The shaft carries the upper roller of a hand press and turns with it in two bearings.

All positions are measured from the middle, the same on both sides:
- The roller's end discs have a 24 mm bore, are 8 mm thick, and their outer faces are at 140 mm. They are welded to the shaft and need a stop on their inner side.
- The bearings have a 20 mm bore and are centred at 194.5 mm. Their inner rings reach from 181.8 to 212.8 mm and are locked by set screws. The rings slide on by hand, and the shaft must not wander endways.
- Each bearing pushes with 1.25 kN in use and 4 kN when the press is overtightened. Rotation is slow.
- After welding, the roller's face is ground true to this shaft's own axis.
- Indoors, damp at times.

One for each press, 400 a year.

Bending is greatest beside the discs. At a disc's outer face, 54.5 mm from the bearing, 4 kN gives 218 N m on a 23.95 mm section: about 160 MPa, and 50 MPa in normal use. S355 carries that with room to spare and welds well.

The steps follow the neighbours. The middle is 25 mm across for 264 mm, and its ends stop the discs. The disc seats are 23.95 mm and run on to 181.8 mm, where their shoulders meet the bearing rings and fix the shaft endways. The journals are 19.98 mm, so the rings slide on by hand, and end at 214.5 mm, just past the rings.

The shaft is turned between centres, and the 60 degree centre holes stay in. The welded roller is later ground on the same centres, so its face runs true to the journals. The steel is left bare to keep the journals to size, and needs a wipe of oil. Both ends have 0.5 mm chamfers.

CAD program (FreeCAD, mm):

```python
"""Top shaft."""

import FreeCAD as App
import Part
from FreeCAD import Vector
from math import radians, tan

RAIL_Y = 192  # the bearings are centred UP_T / 2 beyond this
JOURNAL, JOURNAL_PLAY, SHAFT_D, DISC_BORE = 20, 0.02, 25, 24
DISC_T = 8
DISC_PLAY = 0.05
CENTRE_D, EDGE = 5, 0.5
CENTRE_DEPTH = CENTRE_D / 2 / tan(radians(30))
UP_T = 5
UP_Y = RAIL_Y + UP_T / 2
TOP_FACE = 280
TOP_END = UP_Y + 20
INSERT_RING = (-12.7, 18.3, 6, 0.75)

TOP_SHOULDER = UP_Y + INSERT_RING[0]
face = TOP_FACE
near = TOP_END
shoulder = TOP_SHOULDER
far = TOP_END

journal = Part.makeCylinder(
    (JOURNAL - JOURNAL_PLAY) / 2, near + far, Vector(0, 0, -near)
)
rims = [e for e in journal.Edges if isinstance(e.Curve, Part.Circle)]
journal = journal.makeChamfer(EDGE, rims)

length = face - 2 * DISC_T
shaft = Part.makeCylinder(SHAFT_D / 2, length, Vector(0, 0, -length / 2))
seat = Part.makeCylinder(
    (DISC_BORE - DISC_PLAY) / 2, 2 * shoulder, Vector(0, 0, -shoulder)
)
shaft = shaft.fuse(seat).fuse(journal).removeSplitter()

for z, inward in ((far, -1), (-near, 1)):
    centre = Part.makeCone(
        CENTRE_D / 2, 0, CENTRE_DEPTH, Vector(0, 0, z), Vector(0, 0, inward)
    )
    shaft = shaft.cut(centre)

result = shaft
Part.show(result)
```
